On a lifting footbridge the handrail posts stand on the top flange of a bent sheet girder. The flange is only 3 mm thick and needs stiffening from each post to the next cross tube.

Distances run forward along the girder from the post's centre:

- The post is 35 mm round and welded all round its foot.
- The next cross tube, 100 mm wide, is centred 490 mm ahead at the rear posts and 530 mm at the front ones. One part should serve both.
- At the front posts the girder ends at 585 mm.
- The flange is flat over a width of 45 mm.
- Someone leaning on the rail pushes sideways with 500 N, 850 mm above the flange. A block under the flange leads the post's tilting moment into the tube below.
- The part is welded on, then painted with the bridge. 48 a year.

Flat bar laid on the flange is the simplest stiffener: S355, 40 x 10 mm, sawn to length and welded down. With it the flange is 13 mm thick instead of 3.

The 40 mm width uses the flat of the flange and leaves 5 mm in all for the weld. Starting 23.5 mm from the post's centre keeps 6 mm free for the post's own weld. A length of 540 mm then ends at 563.5 mm. That reaches over the cross tube at both kinds of post and stays 21 mm short of the girder's end.

The push tilts the post with 500 N x 0.85 m = 425 N m. The block under the flange is there for that moment; how much twist is left for the bar is to be tested.

The part in build123d (millimetres):

```python
"""Post strap."""

import math
from build123d import *

Z = Vector(0, 0, 1)
SIDES = (-1, 1)
POST_STRAP, POST_STRAP_L = ("rect", 40, 10), 540
CUTS = []


def sin(degrees):
    return math.sin(math.radians(degrees))


def cos(degrees):
    return math.cos(math.radians(degrees))


def outline(corners, z=0):
    """A flat face through corners (x, y) or (x, y, radius)."""
    corners = [tuple(c) for c in corners]
    face = Face(Wire.make_polygon([c[:2] for c in corners]))
    for x, y, radius in (c for c in corners if len(c) > 2 and c[2]):
        face = face.fillet_2d(radius, [face.vertices().sort_by_distance((x, y, 0))[0]])
    return Pos(0, 0, z) * face


def oblong(length, width, r=0, x=0, y=0):
    return outline([(x + i * length / 2, y + j * width / 2, r) for i, j in ((-1, -1), (1, -1), (1, 1), (-1, 1))])


def plate(face, thickness, mode=Mode.ADD):
    """Plates lie about their middle plane, so that one turned over serves the other side."""
    extrude(Pos(0, 0, -thickness / 2) * face, thickness, dir=Z, mode=mode)


def stock(section, length, mitres=(0, 0)):
    """A sawn length along z, its middle at the origin; the mitres lean across x."""
    CUTS.append((section, length, mitres))
    kind, *s = section
    face = {
        "round": lambda d: Face(Wire.make_circle(d / 2)),
        "tube": lambda d, t: Face(Wire.make_circle(d / 2), [Wire.make_circle(d / 2 - t)]),
        "rect": oblong,
        "box": lambda w, h, t, r: Face(oblong(w, h, r).outer_wire(), [oblong(w - 2 * t, h - 2 * t, r - t).outer_wire()]),
        "channel": lambda w, h, t: outline([(-w / 2, 0), (w / 2, 0), (w / 2, h), (w / 2 - t, h), (w / 2 - t, t), (t - w / 2, t), (t - w / 2, h), (-w / 2, h)]),
    }[kind](*s)
    plate(face, length + 2 * s[0] * any(mitres))
    if any(mitres):
        for end, mitre in zip(SIDES, mitres):
            split(bisect_by=Plane(Z * end * length / 2, z_dir=(end * sin(mitre), 0, -end * cos(mitre))))


with BuildPart() as part:
    stock(POST_STRAP, POST_STRAP_L)

result = part.part
```
